On a track inspection cart, this part turns a shaft's torque into the pull of a link, and closes the mouth of a round guard of 71 mm radius against grit. From the shaft's axis as datum, the shaft offers an 11.97 mm pilot, 6 mm long, and two 4 mm dowels standing 5 mm out at 10.5 mm to front and rear; their distances scatter by 0.07 mm between pieces, and any part must fit any shaft. A 14 mm crank pin, held by an M6 screw, sits at 52 mm radius, 80° up from forward, and a sealing ring behind has six M3 threads on a 131 mm circle, the first at 25°; the torque peaks at 15 N·m, and ten are needed a year. In work the crank pin swings between 0° and 150°, and a fixed base lies under the disc, its top 97 mm below the axis.

Two close dowels and a close pilot would fight each other when their distances scatter. Only one dowel gets a round 4.03 mm hole. The other gets a radial slot, 4.03 × 4.6 mm, which drives but doesn't locate, and the 12.2 mm bore merely leads the disc on.

With peak torque at mid-stroke, each dowel takes 15,000/21 = 714 N. The one in the round hole also takes the link's 288 N, nearly at right angles, so it carries √(714² + 288²) = 770 N. That gives 770/(4 × 4.6) = 42 MPa on the hole, which 6061 carries.

The disc is laser-cut from 6.35 mm plate, a plain round of 71 mm radius to match the guard. Holes and slot are made in one set-up on the mill, so they keep their distances. A curved pocket, 4.5 mm deep, lightens the back. It leaves the hub whole and a full spoke, about 22 mm wide, under the crank pin.

Corners at the front would be a hazard. Reaching 88 mm from the axis, the lower one would sweep only 9 mm above the base and could crush a finger, which needs 25 mm (ISO 13854). The plain round closes the guard without them, and stays 97 − 71 = 26 mm above the base.

The model, in CadQuery:

```python
"""Crank disc, lying on its back: the origin is on the shaft's axis at the back face, X points forward, Y up, and Z away from the shaft."""

import math
import cadquery as cq

DISC_T = 6.35
CLEAR = {3: 3.4, 4: 4.5, 5: 5.5, 6: 6.6, 8: 9, 10: 10.5}
DISC_R = 71  # a plain round: it matches the guard, and leaves 26 for fingers above the base (ISO 13854)
RIM_PCD = 131
RIM_FIRST = 25
DOWEL_R = 10.5
DISC_BORE, DISC_DOWEL_FIT, DISC_SLOT_L = 12.2, 4.03, 4.6
CRANK_R = 52
CRANK_ANGLE = 80
DISC_ARC, DISC_POCKET_DEPTH = (39, 38, CRANK_ANGLE + 50, CRANK_ANGLE + 310), 4.5  # a spoke stays under the crank pin


def polar(r, angle):
    return r * math.cos(math.radians(angle)), r * math.sin(math.radians(angle))


def circle_of(pcd, count, first=45):
    return [polar(pcd / 2, first + k * 360 / count) for k in range(count)]


RIM_SCREWS = circle_of(RIM_PCD, 6, RIM_FIRST)


def curved_pocket(r, width, start, end):
    """Outline of an arc-shaped slot with round ends."""
    inner, outer, middle = r - width / 2, r + width / 2, (start + end) / 2

    def tip(angle, way):
        (x, y), (dx, dy) = polar(r, angle), polar(width / 2, way)
        return x + dx, y + dy

    return (
        cq.Workplane("XY")
        .moveTo(*polar(outer, start))
        .threePointArc(polar(outer, middle), polar(outer, end))
        .threePointArc(tip(end, end + 90), polar(inner, end))
        .threePointArc(polar(inner, middle), polar(inner, start))
        .threePointArc(tip(start, start - 90), polar(outer, start))
        .close()
    )


disc = (
    cq.Workplane("XY")
    .circle(DISC_R)
    .circle(DISC_BORE / 2)
    .pushPoints([(DOWEL_R, 0)])
    .slot2D(DISC_SLOT_L, DISC_DOWEL_FIT)
    .pushPoints([(-DOWEL_R, 0)])
    .circle(DISC_DOWEL_FIT / 2)
    .pushPoints([polar(CRANK_R, CRANK_ANGLE)])
    .circle(6.2 / 2)
    .pushPoints(RIM_SCREWS)
    .circle(CLEAR[3] / 2)
    .extrude(DISC_T)
    .cut(curved_pocket(*DISC_ARC).extrude(DISC_POCKET_DEPTH))
)

result = disc
```
